- Supports a child's calf from the inner side while the leg is turned by a training machine.
- Mounted on a steel rod, 13.2 mm wide and 6 mm thick, that runs up the shin. Datum: on the centre line of the rod's face toward the leg, 26 mm below the rod's top end. The rod has M3 threads at 20 mm above and below.
- A 5 mm foam pad is glued on the leg side and must lie flat over the fastenings. A 55 mm wide strap passes behind the rod and round the calf.
- Calves up to 95 mm across.
- Load: 60 N, at worst on one side edge.
- It rides on a foot support that swings freely, so mass counts.
- Skin contact at the edges, disinfectant wipes.
- 1,200 a year.

A shallow trough suits many calf sizes better than a deep half-round. I give it a 30 mm flat that seats on the rod, then a 40 degree bend of 46 mm outside radius on each side, and straight wings of 25 mm. With the pad in, 118 mm remains between the tips, enough for a 95 mm calf.

It is laser cut from 2 mm 5052 aluminium and formed. With 60 N on a wing's edge, the lever to the rod's side is 56 mm: 3.4 N m over 53 mm³ is 64 MPa, which this sheet carries. It weighs about 60 g, a third of the same shape in steel.

At 80 mm high it leaves room for the 55 mm strap. The four corners have a 22 mm radius, since they can touch skin. Both M3 holes are countersunk from the leg side, so the pad lies flat over the heads. Tumbling takes off the burrs before the blue powder coat.

CAD program (OpenSCAD, mm):

```openscad
// Calf shell.

$fn = 180;

CLEARANCE = 3.4;   // M3
COUNTERSINK = 6.8; // M3
SHELL_T = 2;
ROD_SCREWS = [-20, 20];
CUFF_H = 80;
CUFF_FLAT = 15;
CUFF_R = 46;
CUFF_BEND = 40;
CUFF_WING = 25;
CUFF_CORNER = 22;
eps = 0.01;

function reversed(points) = [for (i = [len(points) - 1 : -1 : 0]) points[i]];

// End of the right wing, on the face whose bend has that radius.
function tip(radius) = [
    CUFF_FLAT + radius * sin(CUFF_BEND) + CUFF_WING * cos(CUFF_BEND),
    CUFF_R - radius * cos(CUFF_BEND) + CUFF_WING * sin(CUFF_BEND)
];

// Line across the calf shell, from the left tip to the right one.
function cuff_line(radius) = concat(
    [[-tip(radius)[0], tip(radius)[1]]],
    [for (a = [-CUFF_BEND : 1 : 0]) [-CUFF_FLAT + radius * sin(a), CUFF_R - radius * cos(a)]],
    [for (a = [0 : 1 : CUFF_BEND]) [CUFF_FLAT + radius * sin(a), CUFF_R - radius * cos(a)]],
    [tip(radius)]
);

// Section of the bent strip.
module band() {
    polygon(concat(cuff_line(CUFF_R), reversed(cuff_line(CUFF_R - SHELL_T))));
}

// Waste outside the rounded upper corner of the right wing.
module corner_cut() {
    translate([CUFF_FLAT, CUFF_R, 0])
        rotate([0, 0, CUFF_BEND])
            translate([CUFF_WING - CUFF_CORNER, -(CUFF_R - SHELL_T) + eps, CUFF_H / 2 - CUFF_CORNER])
                rotate([90, 0, 0])
                    linear_extrude(SHELL_T + 2 * eps)
                        difference() {
                            square(CUFF_CORNER + eps);
                            circle(CUFF_CORNER);
                        }
}

module cuff() {
    difference() {
        linear_extrude(CUFF_H, center = true) band();
        for (i = [0, 1], k = [0, 1])
            mirror([i, 0, 0]) mirror([0, 0, k]) corner_cut();
    }
}

// Countersunk hole down from the origin.
module screw_hole() {
    sink = (COUNTERSINK - CLEARANCE) / 2;
    translate([0, 0, -2 * SHELL_T])
        cylinder(h = 2 * SHELL_T + eps, d = CLEARANCE);
    translate([0, 0, -sink])
        cylinder(h = sink + eps, r1 = CLEARANCE / 2, r2 = COUNTERSINK / 2 + eps);
}

difference() {
    cuff();
    // under the pad
    for (z = ROD_SCREWS)
        translate([0, SHELL_T, z]) rotate([-90, 0, 0]) screw_hole();
}
```
